The friction disc of a spring-closed motor brake is squeezed between a moving armature and a fixed counterface. This part is the counterface.

Datum: the face that the disc rubs on, centred on the shaft. The disc's lining reaches from 38 to 49 mm in diameter. Its hub boss, 35 mm across, passes through the part and 5 mm beyond the datum face, and turns at up to 5,000 rpm. Three spacers of 6 mm support the part on the same face, at a radius of 28 mm and 120° apart, each with an M3 screw through it. Wires pass outside a 64 mm circle.

The springs press with 264 N. Braking puts up to 2.3 N m on this face. The disc must run free with 0.15 mm of total clearance, so flatness matters. Quantity: 6,000 a year.

With only 0.15 mm of clearance in the brake, a plate that is bowed would drag. I blank it from DC01 sheet and grind both faces to 2.8 mm, so that lining and spacers meet one flat plane.

The outside is 62 mm, which carries the spacers' full width and stays clear of the wires. The 37 mm bore leaves 1 mm round the turning boss and lies just inside the lining's 38 mm, so the lining is fully backed.

The three screw holes are 3.4 mm. Only 1.3 mm of metal remains between each hole and the rim, less than half the thickness, and a punch would bulge it. They are drilled in a jig instead.

The braking torque is light for the screws: 2.3 / 0.028 / 3 = 27 N each, which their clamping carries by friction.

CAD program (build123d, mm):

```python
"""Fixed plate."""

from math import cos, radians, sin
from build123d import *

M3_CLEAR = 3.4
BRAKE_D = 62
BRAKE_R = 28
PLATE_T = 2.8
PLATE_BORE = 37
SPACER_ANGLE = 60


def polar(r, angle):
    return r * cos(radians(angle)), r * sin(radians(angle))


def circle_of(r, count, start=0):
    return [polar(r, start + 360 * k / count) for k in range(count)]


SPACERS = circle_of(BRAKE_R, 3, SPACER_ANGLE)
outer_d = BRAKE_D
inner_d = PLATE_BORE
thickness = PLATE_T
holes = SPACERS
hole_d = M3_CLEAR

with BuildPart() as ring:
    with BuildSketch():
        Circle(outer_d / 2)
        Circle(inner_d / 2, mode=Mode.SUBTRACT)
        with Locations(*holes):
            Circle(hole_d / 2, mode=Mode.SUBTRACT)
    extrude(amount=thickness)

result = ring.part
```
